- Carries one motor of an 80 mm quadcopter and serves as its landing leg.
- Heights are from the floor, radii from the craft's centre.
- Two plates, 1.6 mm thick, with inner faces at heights 3.3 and 18.3 mm, held apart by 15.0 mm posts. Each has a radial slot 1.75 mm wide, from radius 15.1 to 19.6 mm with 0.55 mm corner radii. The plates end near radius 23 mm.
- The plates must clamp this part firmly.
- Motor: a can 8.5 mm across and 20 mm long, upright at radius 40 mm, underside at 8.8 mm. Two 0.6 mm leads leave its underside.
- A heat-shrunk sleeve will bind the can to this part.
- Propeller blades pass above 32.4 mm.
- A post's flat stands 1.08 mm from the slot's middle plane.
- Loads: 0.28 N of lift; a 20 N sideways knock at mid-can.
- 40,000 a year.

The knock decides the section, since lift is tiny. I rout the arm from 1.6 mm glass-epoxy and stand it on edge, with the weave along its two struts.

The blow lands above both struts, so the upper one takes about 24 N. At radius 24 mm it is 3.5 mm deep: 24 x 16 / 1.49 = 258 MPa, against about 450 MPa. The lower strut is about 2.9 mm at its narrowest.

The outer end is a fork with prongs 2.5 mm wide and a slot of 8.55 mm. The can stands on its floor, and the sleeve draws the prongs onto it. A notch 2.2 mm wide lets the leads out below. The prongs end at 30.3 mm, under the blades.

The shoulders are 15.1 mm apart, 0.1 mm more than the posts, so the screws grip the arm first. Small reliefs at the tabs and under the can's rim let both seat on flat faces. The foot ends in a 1.2 mm radius.

The model, in CadQuery:

```python
"""Arm. Lies flat: x runs out along the diagonal, y is the height."""

from math import cos, radians, sin, sqrt, tan
import cadquery as cq

MOTOR_R = 40                        # centre to each rotor axis
SHEET = 1.6
BOTTOM_Z = 1.7                      # underside of the bottom plate
CLEAR = 15                          # between the plates
DECK_Z = BOTTOM_Z + SHEET
ROOF_Z = DECK_Z + CLEAR
TOP_Z = ROOF_Z + SHEET
CORNER_R = 0.55                     # inside corners, a little over the router bit's radius
NIP = 0.05                          # the arms alone stand proud of the posts, at both ends, so the screws clamp them
ROOT_R, TAB_L = 15.5, 3.7           # tabs trapped in both plates
KNEE_R = 23.2                       # where the struts leave the plates
STRUT = 3
FORK_HALF, PRONG_Z = 6.8, 30.3
WINDOW_IN, WINDOW_OUT, WINDOW_ROOT_R = 19.3, 31.5, 1.2
UPPER_STRUT_Z, ARMPIT_Z = 17.9, 6
FOOT_AT, FOOT_R, FOOT_IN, FOOT_OUT = 36.8, 1.2, 62, 27      # tip, its radius, slopes of its two edges
SEAT_Z, SEAT_PLAY = 8.8, 0.05
NOTCH_W, NOTCH_Z = 2.2, 6           # for the motor's leads
CAN_D = 8.5
SIDES = (1, -1)


def rounded(corners):
    """A flat outline through corners (x, y, radius)."""
    wire = cq.Wire.makePolygon([cq.Vector(x, y) for x, y, _ in corners], close=True)
    for x, y, radius in corners:
        if radius:
            corner = min(wire.Vertices(), key=lambda v: (v.Center() - cq.Vector(x, y)).Length)
            wire = wire.fillet2D(radius, [corner])
    return wire


tab, inner, outer = ROOT_R + TAB_L, MOTOR_R - FORK_HALF, MOTOR_R + FORK_HALF
cradle, seat, low, high = (CAN_D + SEAT_PLAY) / 2, CAN_D / 2 - 0.15, DECK_Z - NIP, ROOF_Z + NIP
half, mitre = (180 - FOOT_IN - FOOT_OUT) / 2, CORNER_R / sqrt(2) - 0.01
lean = radians(FOOT_OUT + half)
tip = cq.Vector(FOOT_AT, FOOT_R) - cq.Vector(cos(lean), sin(lean)) * (FOOT_R / sin(radians(half)))
armpit = tip.x - (ARMPIT_Z - tip.y) / tan(radians(FOOT_IN))
heel = tip.y + (outer - tip.x) * tan(radians(FOOT_OUT))

outline = rounded([(ROOT_R, BOTTOM_Z, 0.3), (tab, BOTTOM_Z, 0.3), (tab, low, 0), (KNEE_R, low, 2), (armpit, ARMPIT_Z, 2),
                   (tip.x, tip.y, FOOT_R), (outer, heel, 3.5), (outer, PRONG_Z, 0.6), (MOTOR_R + cradle, PRONG_Z, 0.6),
                   (MOTOR_R + cradle, SEAT_Z + CORNER_R, 0), (MOTOR_R + seat, SEAT_Z, 0),
                   (MOTOR_R + NOTCH_W / 2, SEAT_Z, 0.3), (MOTOR_R + NOTCH_W / 2, NOTCH_Z, 1),
                   (MOTOR_R - NOTCH_W / 2, NOTCH_Z, 1), (MOTOR_R - NOTCH_W / 2, SEAT_Z, 0.3), (MOTOR_R - seat, SEAT_Z, 0),
                   (MOTOR_R - cradle, SEAT_Z + CORNER_R, 0),
                   (MOTOR_R - cradle, PRONG_Z, 0.6), (inner, PRONG_Z, 0.6), (inner, UPPER_STRUT_Z, 0.8), (KNEE_R, high, 0),
                   (tab, high, 0), (tab, TOP_Z, 0.3), (ROOT_R, TOP_Z, 0.3)])
window = rounded([(WINDOW_IN, DECK_Z + STRUT, WINDOW_ROOT_R), (KNEE_R, DECK_Z + STRUT, 2), (WINDOW_OUT, ARMPIT_Z + STRUT - 0.2, 0.8),
                  (WINDOW_OUT, UPPER_STRUT_Z - STRUT, 0.8), (KNEE_R + 1, UPPER_STRUT_Z - STRUT, 2),
                  (WINDOW_IN, UPPER_STRUT_Z - STRUT - 1.7, WINDOW_ROOT_R)])
# Reliefs, so that the plates and the can's rim seat on flat faces; those at the tabs lie on the mitre and spare the struts
reliefs = [(tab + mitre, low - mitre), (tab + mitre, high + mitre), *((MOTOR_R + side * seat, SEAT_Z + CORNER_R) for side in SIDES)]

arm = (
    cq.Workplane("XY")
    .add(outline)
    .add(window)
    .toPending()
    .extrude(SHEET)
    .pushPoints(reliefs)
    .circle(CORNER_R)
    .cutThruAll()
)

result = arm
```
